Under each rotor of a small 139 g quadcopter, one part has to close the gear housing, stand on the floor and glow as a position light. Taking the floor point under the rotor shaft as datum, with x outward along the arm, the housing's lower face is at z=24.3: a ring of 10.2 mm radius with a pointed bulge round the motor, to x=-15.5. About the motor's axis, at x=-9.15, the bulge is 5.0 mm in radius outside and 3.97 mm inside. Two 1.4x8 mm screws go up at radius 9.8, ±43° from x. A 4.4 mm gear hub at x=0 and a 4.1 mm pinion at x=-9.15 turn down to z=24.1, and the motor's shaft ends at z=24.0. A 3 mm lamp with a 3.8 mm flange is fed by two 0.6 mm wires, which must leave inward past the pinion at x=-14, under a 4.4x0.15 mm tape. Landings are frequent; 240,000 are needed a year.

Light must pass through a part that also takes landings, so I choose polycarbonate, which is both translucent and tough. It is injection-moulded.

- **Leg:** hollow, with 1.1 mm walls above the lamp, tapering outside from 7.4 x 7.8 mm to 5 x 5.4 mm. It leans 13 degrees, and the mould opens along it, so the deep hollow needs no slide.
- **Cover:** a 1.5 mm plate follows the housing's outline. Its screw holes lean with the leg and shift by 0.35 mm through the plate, so they are 1.9 mm wide to leave 1.55 mm straight through.
- **Wires:** a trough at z = 23.4 clears the turning parts. The wires lie in a groove 2 mm wide and 0.7 mm deep in its floor, with the tape on top. That leaves 0.45 mm under the motor's shaft.
- **Lamp:** a 3.1 mm seat with a shoulder for the flange, 15 mm above the floor, shines down the leg.
- **Locating:** two small lugs centre the plate's tail in the housing.

The model, in FreeCAD:

```python
"""Foot."""

import math
import FreeCAD as App
import Part
from FreeCAD import Vector

SEAM = 29  # height at which the shells meet
WALL = 1.0
POD_R = 10.8
POD_BOTTOM = 24.3
RING_DRAFT = 7
HOOD_R = 5.6
HOOD_NOSE_R = 2.4
HOOD_NOSE = 4.5
EAR_R = 9.8
EAR_ANGLE = 43
EAR_D = 3.2
CLEAR_D = 1.6
FIT = 0.1  # between mouldings that locate each other
MODULE = 0.3
PINION_TEETH = 11
GEAR_TEETH = 50
MOTOR_X = -MODULE * (PINION_TEETH + GEAR_TEETH) / 2
LEG_LEAN, LEG_ROOT, LEG_TIP, LEG_CORNER = 13, (7.4, 7.8), (5, 5.4), 1.2
PLATE_T, SOLE_T, LEG_WALL = 1.5, 1.2, 1.1
TROUGH_W, TROUGH_END, TROUGH_Z, GROOVE_W, GROOVE_H = 5.6, -13.8, 23.4, 2, 0.7  # the lamp's wires pass under the gears
LAMP_Z = 16
LAMP_SEAT_D = 3.1


def tan(degrees):
    return math.tan(math.radians(degrees))


def polar(radius, degrees, x=0):
    """A point on a circle whose centre is at x."""
    return Vector(x + radius * math.cos(math.radians(degrees)), radius * math.sin(math.radians(degrees)), 0)


def arc(start, middle, end):
    return Part.Arc(start, middle, end).toShape()


def line(start, end):
    return Part.LineSegment(start, end).toShape()


EARS = [polar(EAR_R, way * EAR_ANGLE) for way in (-1, 1)]


def meeting(radius, distance, other):
    """Angle, from the line of centres, at which a circle meets another one."""
    return math.degrees(math.acos((radius**2 + distance**2 - other**2) / (2 * radius * distance)))


def cover(less):
    """Plan of the cover: the pod with its ears, and the motor's hood, round the can and pointed over the wire way."""
    pod, ear, big, small = POD_R - less, EAR_D / 2 + 0.4, HOOD_R - less, HOOD_NOSE_R - less
    nose_x = MOTOR_X - HOOD_NOSE
    angle = 180 - math.degrees(math.acos((big - small) / HOOD_NOSE))
    half_ear = meeting(pod, EAR_R, ear)
    ear_start, ear_end = EAR_ANGLE - half_ear, EAR_ANGLE + half_ear
    pod_end = 180 - meeting(pod, -MOTOR_X, big)
    hood_start = 180 - meeting(big, -MOTOR_X, pod)
    # the hood's angles are taken about the motor, from +x
    hood_start = 180 - hood_start
    edges = [
        arc(polar(pod, -ear_start), polar(pod, 0), polar(pod, ear_start)),
        arc(polar(small, angle, nose_x), polar(small, 180, nose_x), polar(small, -angle, nose_x)),
    ]
    for way in (-1, 1):
        pod_corner = polar(pod, way * pod_end)
        tangent = polar(big, way * angle, MOTOR_X)
        edges += [
            arc(polar(pod, way * ear_start), polar(EAR_R + ear, way * EAR_ANGLE), polar(pod, way * ear_end)),
            arc(polar(pod, way * ear_end), polar(pod, way * (ear_end + pod_end) / 2), pod_corner),
            arc(pod_corner, polar(big, way * (hood_start + angle) / 2, MOTOR_X), tangent),
            line(tangent, polar(small, way * angle, nose_x)),
        ]
    plan = Part.Face(Part.Wire(Part.sortEdges(edges)[0]))
    for centre in EARS:
        hole = Part.Circle(centre, Vector(0, 0, 1), CLEAR_D / 2 + 0.15).toShape()
        plan = plan.cut(Part.Face(Part.Wire(hole)))
    return plan.Faces[0]


def slot(z, start, end, width, depth, taper):
    """A slot from start to end in x, narrowing from z downwards."""
    x0, x1 = start + width / 2, end - width / 2
    wires = []
    for h, r in ((z, width / 2), (z - depth, width / 2 - depth * tan(taper))):
        wires.append(Part.Wire([
            arc(Vector(x1, -r, h), Vector(x1 + r, 0, h), Vector(x1, r, h)),
            line(Vector(x1, r, h), Vector(x0, r, h)),
            arc(Vector(x0, r, h), Vector(x0 - r, 0, h), Vector(x0, -r, h)),
            line(Vector(x0, -r, h), Vector(x1, -r, h)),
        ]))
    return Part.makeLoft(wires, True, True)


def on_leg(z):
    """The point of the leg's axis at a height."""
    return Vector(z * tan(LEG_LEAN), 0, z)


LEG = on_leg(1).normalize()

under, shrink = POD_BOTTOM - PLATE_T, (SEAM - POD_BOTTOM) * tan(RING_DRAFT)
leg_size = lambda z, wall=0: [tip + (root - tip) * z / under - 2 * wall for root, tip in zip(LEG_ROOT, LEG_TIP)]
leg_x = on_leg(under).x


def leg_section(z, corner, wall=0):
    """Level section of the leg, a rectangle with round corners."""
    length, width = leg_size(z, wall)
    x, y = length / 2 - corner, width / 2 - corner
    corners = []
    for turn, sx, sy in ((0, 1, 1), (90, -1, 1), (180, -1, -1), (270, 1, -1)):
        centre = on_leg(z) + Vector(sx * x, sy * y, 0)
        corners.append([centre + polar(corner, turn + a) for a in (0, 45, 90)])
    edges = []
    for points, following in zip(corners, corners[1:] + corners[:1]):
        edges += [arc(*points), line(points[2], following[0])]
    return Part.Wire(edges)


# cover under the gears; its edges and holes lean with the leg, which is the way it leaves the mould
plan = cover(shrink).translated(Vector(on_leg(-PLATE_T / 2).x, 0, under))
plate = plan.extrude(on_leg(PLATE_T))
lugs = []
for way in (-1, 1):  # two lugs centre the cover's tail in the ring
    y = way * (TROUGH_W + WALL + FIT) / 2
    lug = Part.makePlane(1.2, WALL, Vector(MOTOR_X - 0.6, y - WALL / 2, POD_BOTTOM))
    lugs.append(lug.extrude(on_leg(0.8)))
keel = slot(under, TROUGH_END - 0.7, leg_x, TROUGH_W + 2, under - (TROUGH_Z - GROOVE_H - LEG_WALL), 30)
leg = Part.makeLoft([leg_section(z, LEG_CORNER) for z in (0, under)], True, True)
foot = plate.multiFuse(lugs + [keel, leg]).removeSplitter()

# a trough clears hub and pinion; the wires lie in a groove in its floor, under a tape
for z, width, depth, end in ((POD_BOTTOM, TROUGH_W, POD_BOTTOM - TROUGH_Z, TROUGH_END), (TROUGH_Z, GROOVE_W, GROOVE_H, TROUGH_END + 0.5)):
    foot = foot.cut(slot(z, end, leg_x + 2, width, depth, 20))

# hollow leg, with a shoulder and a seat for the lamp
hollow = [leg_section(z, LEG_CORNER / 2, LEG_WALL) for z in (LAMP_Z + 0.6, POD_BOTTOM + 0.1)]
foot = foot.cut(Part.makeLoft(hollow, True, True))
lamp, bottom = on_leg(LAMP_Z), SOLE_T - LAMP_Z
foot = foot.cut(Part.makeCone(1.3, LAMP_SEAT_D / 2, -4 - bottom, lamp + LEG * bottom, LEG))
foot = foot.cut(Part.makeCylinder(LAMP_SEAT_D / 2, 3, lamp + LEG * -4, LEG))
foot = foot.cut(Part.makeCone(2.05, 2.15, 3, lamp + LEG * -1, LEG))

result = foot
Part.show(result)
```
